One plate design is to serve as both levels of a student robot car, the upper one turned over about the car's long axis. From the car's centre, x along and y across, M3 posts stand at (±104, ±64.5) and (0, ±57). Brackets of 12 x 3 mm section pass through at x ±35.5, y ±27.6, and others slide in from the sides at y ±49.4; wheels 65 mm across and 26 wide turn at (±56, ±67.5), and discs 25 mm across and 3 thick dip 0.85 mm into the lower plate at (±56, ±22.1). Seen from above, M3 screws hold the cells on the upper plate at (63.5, 27.6) and (58, -3). It carries 5 N indoors, with bare battery leads lying on it and wires passing through; students' boards change yearly, without money for new tools. The car may be 290 x 180 mm, and 40,000 plates are needed a year.

The yearly change of holes settles the process: laser cutting needs only a new file. Bare leads call for an insulator, so I take 3 mm acrylic. The outline is 256 x 149 mm with half-elliptic ends, a waist 100 wide and two wings for the middle posts. The wheel openings are 74.5 mm long and leave at least 4 mm round the tyres.

Bracket slots are 12.3 x 3.3 mm, and the outer ones are open at the edge. The discs dip into the 5 mm arms of cross-shaped openings, 1 mm clear on each side. One cell screw uses a 4 mm hole at (58, 3.2), which turning over brings to (58, -3.2), within its play.

Spare 3.2 mm holes, slots and 20 mm cable openings take up to half the waist. A strip 50 mm wide over the 104 mm between posts sees 130 N mm / 75 mm³ = 1.7 MPa. The corners of waist, wings and ends are rounded by 0.8 mm against cracks.

The part in build123d (millimetres):

```python
"""Deck."""

import math
from build123d import *

SHEET = 3
DECK_L = 256
DECK_W = 149
WAIST_W = 100
WING_L = 36
BUMPER_X = 92.5  # where the half-elliptic ends begin
DECK_CORNER_R = 0.8  # blunts the outer corners, and keeps cracks from the inner ones
HOLE_D = 3.2  # M3 clearance
BIG_HOLE_D = 4
AXLE_X = 56
GEARBOX_Y = 38.5
CORNER_POST = (104, 64.5)
WING_POST = (0, 57)
PORT_X, PORT_D = 97.5, 20  # cable openings
WINDOW_X, WINDOW_Y, WINDOW_PITCH, WINDOWS, WINDOW = 91.5, 17, 7, 4, (8, 4)
SLOT_W = 3
END_SLOT_X, END_SLOT_L = 115, 67
SLANT_SLOT_AT, SLANT_SLOT_L, SLANT_SLOT_ANGLE = (105, 53.3), 33, 122
CROSS_X, CROSS_ALONG, CROSS_ACROSS = 56.7, (20.5, 5), (6.5, 16.5)  # for a disc and its light barrier
WING_WINDOW_AT, WING_WINDOW = (0, 51.7), (12, 4)
MID_WINDOW_AT, MID_WINDOW = (3.7, 26), (7.5, 4)
TAB_PLAY = 0.3
HOLDER_POST = (63.5, 27.6)
HOLES_FOURFOLD = [CORNER_POST, WING_POST, HOLDER_POST, (63.5, 16.6), (110.3, 56.5), (121.5, 5), (99, 50), (5, 69.5)]
HOLES_PAIRED = [(-83, 44.4), (-14.5, 44.2), (10, 13.4), (29.3, 15), (29.3, 22), (39, 40.5), (67, 11), (67, 47), (82.5, 41), (103.3, 47.7), (104, 11.2), (-10, 0), (-3, 0), (9.5, 0), (23.5, 0)]
HOLES_SINGLE = [(-81.7, 19.6), (-76.8, 16.7), (-67.7, 39.5), (-77, -32.4), (-68, -35), (-49.5, -32), (-34, 17.8), (-19.5, 16.7), (-20.4, 44.7), (-20, -31.2), (-20.8, -35.8), (39.7, -17.7), (82.5, 33)]
BIG_HOLE_FOURFOLD = (74, 22)
BIG_HOLE_SINGLE = (58, 3.2)
TAB_W = 12
BOX_T = 18.8
MOUNT_X = -20.5
SHAFT_L = 8.5
DISC_T = 3
TAB_X = AXLE_X + MOUNT_X
SHAFT_END = BOX_T / 2 + SHAFT_L
DISC_Z = SHAFT_END - DISC_T
CROSS_AT = (CROSS_X, GEARBOX_Y - DISC_Z - DISC_T / 2)  # across the car, centred on the disc; along it, 0.7 further out


def paired(*points):
    return sorted({(x, side * y) for x, y in points for side in (-1, 1)})


def fourfold(*points):
    return sorted({(end * x, y) for x, y in paired(*points) for end in (-1, 1)})


with BuildPart() as deck:
    with BuildSketch() as plate:
        with Locations((BUMPER_X, 0), (-BUMPER_X, 0)):
            Ellipse(DECK_L / 2 - BUMPER_X, DECK_W / 2)
        Rectangle(2 * BUMPER_X, 2 * DECK_W, mode=Mode.SUBTRACT)  # wheel openings
        Rectangle(2 * BUMPER_X, WAIST_W)
        Rectangle(WING_L, DECK_W)
        fillet(plate.vertices().filter_by(lambda v: abs(v.Y) > WAIST_W / 4), DECK_CORNER_R)
        with Locations(*fourfold(*[(TAB_X, GEARBOX_Y + side * (BOX_T + SHEET) / 2) for side in (-1, 1)])):
            Rectangle(TAB_W + TAB_PLAY, SHEET + TAB_PLAY, mode=Mode.SUBTRACT)  # slots and edge notches for the tabs
        with Locations(*fourfold(CROSS_AT)):
            Rectangle(*CROSS_ALONG, mode=Mode.SUBTRACT)
            Rectangle(*CROSS_ACROSS, mode=Mode.SUBTRACT)
        with Locations(*fourfold(*[(WINDOW_X, WINDOW_Y + k * WINDOW_PITCH) for k in range(WINDOWS)])):
            Rectangle(*WINDOW, mode=Mode.SUBTRACT)
        with Locations(*paired(WING_WINDOW_AT)):
            Rectangle(*WING_WINDOW, mode=Mode.SUBTRACT)
        with Locations(*paired(MID_WINDOW_AT)):
            Rectangle(*MID_WINDOW, mode=Mode.SUBTRACT)
        with Locations(*fourfold((END_SLOT_X, 0))):
            SlotOverall(END_SLOT_L, SLOT_W, rotation=90, mode=Mode.SUBTRACT)
        for x, y in fourfold(SLANT_SLOT_AT):
            with Locations((x, y)):
                SlotOverall(SLANT_SLOT_L, SLOT_W, rotation=math.copysign(SLANT_SLOT_ANGLE, x * y), mode=Mode.SUBTRACT)
        with Locations(*fourfold((PORT_X, 0))):
            Circle(PORT_D / 2, mode=Mode.SUBTRACT)
        with Locations(*fourfold(*HOLES_FOURFOLD), *paired(*HOLES_PAIRED), *HOLES_SINGLE):
            Circle(HOLE_D / 2, mode=Mode.SUBTRACT)
        with Locations(*fourfold(BIG_HOLE_FOURFOLD), BIG_HOLE_SINGLE):
            Circle(BIG_HOLE_D / 2, mode=Mode.SUBTRACT)
    extrude(amount=SHEET)

result = deck.part
```
